Six places in the robot need a flat tie that keeps two rows of fixings square. Four are posts between the upper frames and the lower structure, and two join the nose frame to the weapon's bracket.

From the tie's centre, the fixings are at x = ±16 mm and y = ±8 mm, all square to its face; two of the posts use only three of these places. They are 4.8 mm pins with a 6.0 mm collar and a 5.5 mm lip, and cross axles with a 6.1 mm stop. Collar, lip and stop each need a recess 0.8 mm deep at the hole's mouth. Neighbours lie against both faces, with grid planes 8.0 mm apart.

In the nose, a hit pushes one row against the other with 30 N along x. Members will reuse the piece elsewhere, so free grid places should take pins too, also from the edge. Indoor use; 30,000 pieces a year.

Three or four fixings at the corners of a 32 x 16 mm rectangle hold the joint square. A single straight beam with one pin at each end could swing.

Two end bars, each 7.4 mm wide with three holes, carry the corners. A crossbar 7.8 mm wide joins them and has three holes from the edge for reuse. Filling the whole rectangle would only add thick plastic.

The 30 N splits between the two fixings of an end bar. On an 8 mm lever to the crossbar, 15 N makes 120 N mm, under 3 MPa at the middle hole, so ABS is ample.

The piece is 7.8 mm thick for the 8 mm layer. Holes are 4.9 mm, recessed 6.2 x 0.8 mm. The mould parts at half thickness, upright holes open from their waists, and two slides form the edge holes. Small pockets thin the bars between holes.

The part in build123d (millimetres):

```python
"""H beam."""

import math
from functools import cache
from build123d import *

PITCH = 8.0
BEAM_W = 7.4
BEAM_H = 7.8
HOLE, RECESS, RECESS_DEEP = 4.9, 6.2, 0.8  # round hole, and the recess at each of its mouths
CROSS = 4.82
CROSS_ARM = 1.86
CROSS_GRIP = 4.7  # across the one pair of a cross hole's tips that grips
SEAT = (PITCH - BEAM_H) / 2 + RECESS_DEEP  # from a grid plane to the floor of a recess
POCKET_W, POCKET_SIDE, POCKET_DEEP = 2.0, 2.6, 2.6  # the two small pockets between neighbouring holes
DIMPLE_DEEP = 0.5
DRAFT = 0.6
SLOPE = math.tan(math.radians(DRAFT))
SIDES, SIDE = 16, 4 * PITCH
BEND = 360 / SIDES
APOTHEM = SIDE / 2 / math.tan(math.radians(BEND / 2))
SPOKE_SET = APOTHEM - 10 * PITCH  # brings the spoke holes back onto the grid
RIM_WEB = -2.0
ARM_PIVOT = (96.0, -33.0)
FORK_ARMS, FORK_BASE = (-3, 2), 2
XL_LENGTH = 48.0
CASE_LUGS = (-20.0, 28.0)
Z = Vector(0, 0, 1)
ALONG = {"x": (0, 90, 0), "y": (-90, 0, 0), "z": (0, 0, 0)}  # turns a feature's own Z onto that axis


def polar(r, angle):
    return r * math.cos(math.radians(angle)), r * math.sin(math.radians(angle))


def row(pattern, start=(0, 0), step=(1, 0)):
    return [("round" if sign in "o-" else "cross", ((start[0] + n * step[0]) * PITCH, (start[1] + n * step[1]) * PITCH, 0), "z" if sign in "o+" else "y")
            for n, sign in enumerate(pattern) if sign != " "]


def frame_holes(wide, long):
    a, b = long // 2, wide // 2
    holes = [hole for side in (-b, b) for hole in row("o-" * a + "o", (-a, side))]
    return holes + [("round", (end * PITCH, n * PITCH, 0), "x" if (n + b) % 2 else "z") for end in (-a, a) for n in range(1 - b, b)]


BARS = {"beam_1": "o", "beam_2": "oo", "keyed_beam_2": "+o", "beam_3": "ooo", "beam_5": "o" * 5, "beam_9": "o" * 9, "beam_11": "o" * 11,
        "alternating_9": "o-" * 4 + "o", "alternating_15": "o-" * 7 + "o", "skid_arm": "---" + "o-" * 5 + "ooo",
        "cross_block": "ox", "long_cross_block": "o-x", "centre_cross_block": "xox", "thin_beam": "+ooo+"}
FRAMES = {"frame_5x7": (5, 7), "frame_7x11": (7, 11), "frame_7x15": (7, 15)}
HOLES = {
    **{name: row(pattern) for name, pattern in BARS.items()},
    **{name: frame_holes(*size) for name, size in FRAMES.items()},
    "h_beam": row("ooo", (-2, -1), (0, 1)) + row("---", (-1, 0)) + row("ooo", (2, -1), (0, 1)),
    "hoop_tie": row("ooo", (-2, -1), (0, 1)) + row("---", (-1, 0)) + row("o", (2, 1)),
    "wall_end_beam": row("ooo+"),
    "l_beam": row("ooooo") + row("oo", (0, 1), (0, 1)),
    "keel_beam": row("oooo") + row("oo", (0, 1), (0, 1)),
    "gusset": row("+oooo") + row("o", (0, 1)),
    "lid_arm": row("o" * 8, (3, -1)) + [("cross", (*ARM_PIVOT, 0), "z")],
    "triangle": row("+o o+", (-2, 0)) + row("ooo", (0, SPOKE_SET / PITCH), (0, 1)),
    "tooth_plate": row("+ooo+") + row("o+", (0, 1), (0, 1)),
    "pin_block": row("o-o", (-1, 0)),
    "eye_pin": row("o"),
    "keyed_eye_pin": row("+"),
    "hub": row("+") + [("round", (*polar(PITCH, a), 0), "z") for a in range(0, 360, 120)],
    "pulley": row("+") + [("round", (*polar(PITCH, a), 0), "z") for a in range(0, 360, 60)],
    "rim": [("cross", (0, 0, RIM_WEB), "z")] + [("round", (*polar(PITCH, a), RIM_WEB), "z") for a in range(0, 360, 120)],
    "panel": [("round", (x * PITCH, y * PITCH, 0), axis) for xs, ys, axis in (((-4, 4), (-1, 1), "z"), (range(-3, 4), (-1, 1), "y"), ((-5, 5), (-1, 0, 1), "x")) for x in xs for y in ys],
    "right_fairing": row("-" * 7, (3, 5)) + [("round", (11 * PITCH, 5 * PITCH, 0), "x")],
    "left_fairing": row("-" * 7, (3, -5)) + [("round", (11 * PITCH, -5 * PITCH, 0), "x")],
    "tooth": [("cross", (x, 0, z), "z") for x in (-PITCH, 0) for z in (-0.75 * PITCH, 0.75 * PITCH)],
    "connector": row("o") + [("cross", (*polar(PITCH, a), 0), polar(1, a) + (0,)) for a in (0, 180 - BEND)],
    "bracket": [("cross", (x * PITCH, s * y * PITCH, z * PITCH), "y") for s in (-1, 1) for x, y, z in ((-4, 2, 1), (-4, 2, 3), (-6, 2, 1), (-6, 1, 0))] + [("cross", (2 * PITCH, 0, 2), "z")],
    "fork": [("round", (FORK_BASE * PITCH, j * PITCH, 0), "z") for j in (-2, -1, 1)] + [("round", (PITCH, j * PITCH, 0), "z") for j in FORK_ARMS]
    + [("round", (FORK_BASE * PITCH, j * PITCH, -PITCH), "x") for j in FORK_ARMS],
    "l_case": [("cross", (2 * PITCH, y * PITCH, -z * PITCH), "x") for y in (-1, 1) for z in (1.5, 2.5, 3.5, 4.5, 5.5, 6.5)],
    "xl_cap": [("round", (s * 2 * PITCH, 0, -PITCH / 2), "x") for s in (-1, 1)],
    "xl_case": [("round", (s * 2 * PITCH, 0, PITCH / 2 - XL_LENGTH), "x") for s in (-1, 1)],
    "battery_tray": [("cross", (s * 2 * PITCH, y, 0), "x") for s in (-1, 1) for y in CASE_LUGS],
    **{name: [("cross", (0, 0, -PITCH / 2), "z")] for name in ("l_output", "xl_output")},
    **{name: [("cross", (0, 0, PITCH + 1), "z")] for name in ("bevel_12", "bevel_20")},
    **{name: row("+") for name in ("bush", "half_bush", "ball", "gear_8", "gear_12", "gear_16", "gear_20", "gear_24")},
}


def turned(points):
    with BuildPart() as solid:
        with BuildSketch(Plane.XZ):
            Polygon(*points, align=None)
        revolve(axis=Axis.Z)
    return solid.part


def both_ends(half):
    """A profile (r, z) and its mirror image below z = 0."""
    return half + [(r, -z) for r, z in reversed(half) if z]


@cache
def round_hole(high=BEAM_H):
    floor, mouth = high / 2 * PITCH / BEAM_H - SEAT, high / 2 + 0.02
    return turned(both_ends([(HOLE / 2, 0), (HOLE / 2 + floor * SLOPE, floor), (RECESS / 2 - 0.02, floor), (RECESS / 2, mouth), (0, mouth)]))


@cache
def cross(d, arm):
    with BuildSketch() as section:
        Rectangle(d + 1, arm)
        Rectangle(arm, d + 1)
        Circle(d / 2, mode=Mode.INTERSECT)
    return section.sketch


@cache
def cross_seat(wider=0):
    """The section of a cross hole. Its flanks carry the torque; only the tips on y grip, so that the hub springs oval over the axle."""
    with BuildSketch() as section:
        Circle((CROSS + wider) / 2)
        Rectangle(PITCH, CROSS_ARM + wider, mode=Mode.INTERSECT)
        add(cross(CROSS_GRIP + wider, CROSS_ARM + wider))
    return section.sketch


@cache
def cross_hole(high=BEAM_H):
    """Opens from its waist to both mouths."""
    half = high / 2 + 0.02
    with BuildPart() as tool:
        extrude(Plane.XY.offset(half) * cross_seat(2 * half * SLOPE), half, dir=-Z, taper=DRAFT)
        mirror(about=Plane.XY)
    return tool.part


@cache
def pockets():
    with BuildPart() as tool:
        with BuildSketch(Plane.XY.offset(BEAM_H / 2)):
            Polygon((-POCKET_W / 2, POCKET_SIDE), (0, 0.6), (POCKET_W / 2, POCKET_SIDE), align=None)
            mirror(about=Plane.XZ)
        extrude(amount=-POCKET_DEEP, taper=1)
        mirror(about=Plane.XY)
    return tool.part


def drill(holes, high=BEAM_H):
    for kind, tool in (("round", round_hole(high)), ("cross", cross_hole(high))):
        if places := [Location(at, ALONG[axis]) for k, at, axis in holes if k == kind]:
            with Locations(*places):
                add(tool, mode=Mode.SUBTRACT)


def lighten(holes):
    """Pockets between neighbouring upright holes."""
    upright = [Vector(at) for kind, at, axis in holes if axis == "z"]
    if between := [Location((a + b) / 2, (0, 0, 90 * (abs(a.Y - b.Y) > 1))) for n, a in enumerate(upright) for b in upright[:n] if abs((a - b).length - PITCH) < 0.01]:
        with Locations(*between):
            add(pockets(), mode=Mode.SUBTRACT)


def link(a, b, width=BEAM_W):
    """A round-ended strip from a to b, in a sketch."""
    with Locations(((a[0] + b[0]) / 2, (a[1] + b[1]) / 2)):
        SlotCenterToCenter(math.dist(a, b), width, rotation=math.degrees(math.atan2(b[1] - a[1], b[0] - a[0])))


name = "h_beam"

with BuildPart() as beam:
    with BuildSketch():
        Rectangle(4 * PITCH, BEAM_H)
        for x in (-2 * PITCH, 2 * PITCH):
            link((x, -PITCH), (x, PITCH))
    extrude(amount=BEAM_H / 2, both=True, taper=DRAFT)
    drill(HOLES[name])
    lighten(HOLES[name])
    with Locations(*[(x, y, z) for x in (-10.6, 10.6) for y in (-1.6, 1.6) for z in (-BEAM_H / 2, BEAM_H / 2)]):
        Box(2.4, 1.6, 2 * DIMPLE_DEEP, mode=Mode.SUBTRACT)

result = beam.part
```
